Each driven wheel of a small tug turns on a fixed stub that sticks out of a steel beam. Design that stub. There are two per tug and 120 tugs a year.

All distances run outward from the beam's middle. The beam is a 45 by 55 bar with its end face at 64; it can be bored up to 40 deep. An 8 mm plate is screwed over that end and may have a hole. The wheel runs on two 6204 bearings (20 x 47 x 14) with a 4 mm spacer between them, from 104 to 136. The inner rings must be held both ways. Inboard of them the hub's bore is 38. Nothing may reach past 142.

The tyre's middle is at 130. It brings 515 N upward and up to 360 N fore and aft. A chain pulls with up to 660 N at 95, in the same direction as the fore-and-aft force at worst. Indoor use. The wheel must come off without disturbing the beam.

The worst bending is at the beam's face. Upward it is 515 × 66 = 34 N m. Fore and aft it is 360 × 66 + 660 × 31 = 44 N m. Together that makes 56 N m. On a 25 mm neck this gives 56 000 / 1534 = 36 MPa, which C45 carries without heat treatment.

The inner end is a 30 mm collar, 40 long, with a sliding fit in the beam's bore. The plate over the beam's end has a hole smaller than the collar and so traps it. No thread or press fit is needed, and the beam keeps 7.5 mm of wall on each side.

The 25 mm neck ends at 104 and forms the shoulder for the first bearing. From there the seat is 20 mm, with under 30 MPa at its root. A circlip groove at 136 holds the bearings from outside. Take off the chain guard, the chain and the clip, and the wheel slides free. The piece is turned from bar and blackened.

The model, in FreeCAD:

```python
"""Axle."""

import FreeCAD as App
import Part
from FreeCAD import Vector

BEAM = (128, 45, 55)  # drawn flat bar
AXLE_SEAT, AXLE_SEAT_L, AXLE_NECK = 30, 40, 25
WHEEL_BEARING, WHEEL_BEARING_X, WHEEL_SPACER = (20, 47, 14), 104, 4  # 6204
WHEEL_CLIP_X = WHEEL_BEARING_X + 2 * WHEEL_BEARING[2] + WHEEL_SPACER


def ring(bore, d, z0, z1):
    outside = Part.makeCylinder(d / 2, z1 - z0, Vector(0, 0, z0))
    return outside.cut(Part.makeCylinder(bore / 2, z1 - z0, Vector(0, 0, z0)))


AXLE = [(AXLE_SEAT - 2, BEAM[0] / 2 - AXLE_SEAT_L), (AXLE_SEAT - 0.03, BEAM[0] / 2 - AXLE_SEAT_L + 1), (AXLE_SEAT - 0.03, BEAM[0] / 2), (AXLE_NECK, BEAM[0] / 2),
        (AXLE_NECK, WHEEL_BEARING_X), (WHEEL_BEARING[0], WHEEL_BEARING_X), (WHEEL_BEARING[0], WHEEL_CLIP_X + 4), (WHEEL_BEARING[0] - 2, WHEEL_CLIP_X + 5)]
CLIPS = {"axle": (20, 1.2, 19, 1.3)}  # DIN 471: size, thickness, groove, its width


def solid_of(outside):
    """A turned piece from its outside, listed as (diameter, z) with z rising."""
    pieces = []
    for (d0, z0), (d1, z1) in zip(outside, outside[1:]):
        if z1 == z0:  # a shoulder
            continue
        if d0 == d1:
            pieces.append(Part.makeCylinder(d0 / 2, z1 - z0, Vector(0, 0, z0)))
        else:
            pieces.append(Part.makeCone(d0 / 2, d1 / 2, z1 - z0, Vector(0, 0, z0)))
    return pieces[0].multiFuse(pieces[1:]).removeSplitter()


def groove(clip, z):
    d, _, root, width = CLIPS[clip]
    return ring(root, d + 1, z, z + width)


axle = solid_of(AXLE)
axle = axle.cut(groove("axle", WHEEL_CLIP_X))

result = axle
Part.show(result)
```
